- Skirt round the end of a lifting arm, where the rope turns down. It hides the cross-bar of the rope's keeper and gives the control lead a place to be tied.
- Datum: the hanging rope's axis; z = 0 on top of the arm's end plate, x pointing outward.
- End plate: 6 mm thick, round, radius 46 mm, with a tail 60 mm wide toward the rear. Side plates, outer faces at y ±35, begin at x −35.
- Keeper: a bar 84 mm long at x 3.3 to 13.3, down to z −18.
- A coiled lead of 6 mm cable hangs below; its first turn is tied at the front.
- Loads: knocks only. Indoors, painted with the arm.
- 300 a year.

A strip of mild steel, laser-cut flat and rolled, is enough for a part that only takes knocks. S235 rolls easily and welds to the end plate.

The inside radius of 46 mm follows the plate's edge. The band covers 268°, and the open 92° lets the tail and side plates through: the ends stop just ahead of x −35. At 34 mm high and flush with the plate's top, it reaches 16 mm below the keeper bar. The wall is 4 mm.

A closed slot at the front, 8 mm wide and 12 mm high, starts 6 mm above the lower edge; the lead's tie goes through it and round the 6 mm strip beneath. A notch open below wouldn't hold the tie: the end plate closes the band above, so the tie would have nothing to loop round and would slip out. The slot is cut in the flat blank with the outline, so it costs no extra step.

The part in OpenSCAD (millimetres):

```openscad
// Tip band; here z = 0 is its lower edge, 34 mm below the top of the end plate.

$fn = 192;

TIP_R = 46;
BAND_T = 4;
BAND_H = 34;
BAND_ANGLE = 268;
BAND_SLOT = [8, 12];
BAND_STRIP = 6;  // the strip is what stays beneath the slot

module slot(size) {
    hull()
        for (y = [-1, 1])
            translate([0, y * (size[1] - size[0]) / 2])
                circle(d = size[0]);
}

module band() {
    difference() {
        rotate([0, 0, -BAND_ANGLE / 2])
            rotate_extrude(angle = BAND_ANGLE)
                translate([TIP_R, 0])
                    square([BAND_T, BAND_H]);

        // the tie of the lead's first turn goes through it and round the strip
        translate([0, 0, BAND_STRIP + BAND_SLOT[1] / 2])
            rotate([90, 0, 90])
                linear_extrude(height = 2 * TIP_R)
                    slot(BAND_SLOT);
    }
}

band();
```
